Design the part between a toy head's LED board and its two eye lenses. It must hold the lenses in and keep light off the white shell. Datum: midplane x = 0, seam y = 0, face towards −y, z up.

- Lenses: each edge is 1 mm outside the smooth curve through (±x, z) 9.7, 25.4; 6.2, 24; 4.7, 20.6; 5.5, 15.6; 8.2, 11.7; 13.1, 9.9; 17.2, 11.8; 18.8, 16; 17.7, 20; 14.4, 23.8. Their flat backs pass through (±11.6, −16.3, 17.6), turned 23° outwards and 4° up.
- Board: 34 x 12, centred at z 18.6, front at y −8.6; LEDs 3.2 x 2.8, 1.9 high, at x ±11, z 17.6.
- Face: two 3.7 mm screw bosses at x 0, z 15.2 and 22, ending at y −9.7; inner wall near y −20.

A child may push one eye with 90 N; the board must not bend. 100,000 a year.

Black ABS stops the light and moulds in one shot. Two tubes follow the lens edges and end in the lenses' tilted planes, so they press evenly all round. Their walls are 1.1 to 1.4 mm thick there. A 1.1 mm plate joins them, with 9.4 mm openings for the LEDs, and two screws clamp board and plate to the bosses.

The push decides the rest. One eye is pressed back, the screws hold the middle, and the other tube bears on its lens: 90 x 11.6 = 1,044 N·mm. At its screw holes the plate alone has a section modulus of 1.5 mm³ and would break. So two webs join the tubes, one between the bosses and one above them. They average 1.3 mm thick and are 10.4 mm deep with the plate: 47 mm³ and about 22 MPa, roughly half of what ABS bears.

The webs' roots are rounded by 0.7 mm. Tubes and webs taper forwards, so the tool needs no slides.

The part in CadQuery (millimetres):

```python
"""Eye baffle. Two dark tubes on a plate: they press the lenses home and keep the light off the white shell.
Two webs join the tubes, so that a push on an eye reaches the screws without bending the eye board."""

import math
import cadquery as cq

LEFT, RIGHT = 1, -1  # the robot's own sides, by the sign of x
HANDS = (LEFT, RIGHT)
CORE_DRAFT = 0.6  # ribs and long bosses

SMALL_CLEAR = 1.9
EYE = ((9.7, 25.4), (6.2, 24), (4.7, 20.6), (5.5, 15.6), (8.2, 11.7), (13.1, 9.9), (17.2, 11.8), (18.8, 16), (17.7, 20), (14.4, 23.8))
EYE_X, EYE_Z = 11.6, 17.6
EYE_SEAT_Y, EYE_SEAT_TURN, EYE_SEAT_RISE = -17.4, 23, 4  # the flat seat behind the window
EYE_FLANGE = 1.0
LENS_PLATE = 1.1
BAFFLE_Y, BAFFLE_T, BAFFLE_WALL = -8.6, 1.1, 0.95  # its rear face
BAFFLE_WEBS, BAFFLE_WEB_T, BAFFLE_WEB_Y = (18.6, 24.9), 1.4, -19  # their heights, between and above the screws' bosses, and their front edge
EYE_SCREWS = ((0, 15.2), (0, 22))
EYE_BOARD_H = 12
EYE_BOARD_Z = 18.6
LED_X = 11


def loop(points, grow=0.0, hand=LEFT):
    """Points of the smooth closed outline through points, moved outward by grow."""
    curve = cq.Edge.makeSpline([cq.Vector(x, z) for x, z in [*points * 3, points[0]]])  # of three laps, the middle one closes evenly
    centre, out = cq.Vector(*(sum(c) / len(points) for c in zip(*points))), []
    count = max(24, 3 * len(points))
    for k in range(count):
        t = (1 + k / count) / 3
        at, normal = curve.positionAt(t), curve.tangentAt(t).cross(cq.Vector(0, 0, 1))
        at += normal * math.copysign(grow, grow * normal.dot(at - centre))
        out.append((hand * at.x, at.y))
    return out


def ring(points):
    edge = cq.Edge.makeSpline([cq.Vector(*p) for p in points], periodic=True, parameters=list(range(len(points) + 1)))
    return cq.Wire.assembleEdges([edge])


def eye_seat(hand, back=0.0):
    """The plane on which the lens's flange bears; its normal points out of the face."""
    normal = (hand * math.tan(math.radians(EYE_SEAT_TURN)), -1, math.tan(math.radians(EYE_SEAT_RISE)))
    return cq.Plane(origin=(hand * EYE_X, EYE_SEAT_Y + back, EYE_Z), normal=normal)


def tube_body(hand, at_plate, at_lens, y):
    return cq.Solid.makeLoft([ring([(x, level, z) for x, z in loop(EYE, grow, hand)]) for grow, level in ((at_plate, y), (at_lens, -22))], True)


baffle = (
    cq.Workplane("XZ", origin=(0, BAFFLE_Y, 0))
    .moveTo(0, EYE_BOARD_Z)
    .rect(2 * EYE_X, EYE_BOARD_H - 0.6)
    .extrude(BAFFLE_T)
    .pushPoints([(0, z) for z in BAFFLE_WEBS])
    .rect(2 * LED_X, BAFFLE_WEB_T)
    .extrude(BAFFLE_Y - BAFFLE_WEB_Y, taper=CORE_DRAFT)
)
for hand in HANDS:
    baffle = baffle.union(cq.Workplane(obj=tube_body(hand, EYE_FLANGE + 0.15, EYE_FLANGE - 0.15, BAFFLE_Y)))

root_x = EYE[0][0] - 1
roots = cq.selectors.BoxSelector((-root_x, BAFFLE_WEB_Y + 1, 0), (root_x, BAFFLE_Y - BAFFLE_T - 1, 40))
baffle = baffle.edges(roots).fillet(BAFFLE_WEB_T / 2)  # where the webs meet the tubes

for hand in HANDS:
    baffle = baffle.cut(cq.Workplane(eye_seat(hand, LENS_PLATE)).rect(100, 100).extrude(40))

bore = EYE_FLANGE - BAFFLE_WALL - 0.15
for hand in HANDS:
    baffle = baffle.cut(cq.Workplane(obj=tube_body(hand, bore - 0.3, bore, BAFFLE_Y - BAFFLE_T + 0.05)))

holes = (
    cq.Workplane("XZ", origin=(0, BAFFLE_Y, 0))
    .pushPoints([(hand * LED_X, EYE_BOARD_Z) for hand in HANDS])
    .circle(4.7)
    .pushPoints(EYE_SCREWS)
    .circle(SMALL_CLEAR / 2)
    .extrude(BAFFLE_T)
)
result = baffle.cut(holes)
```
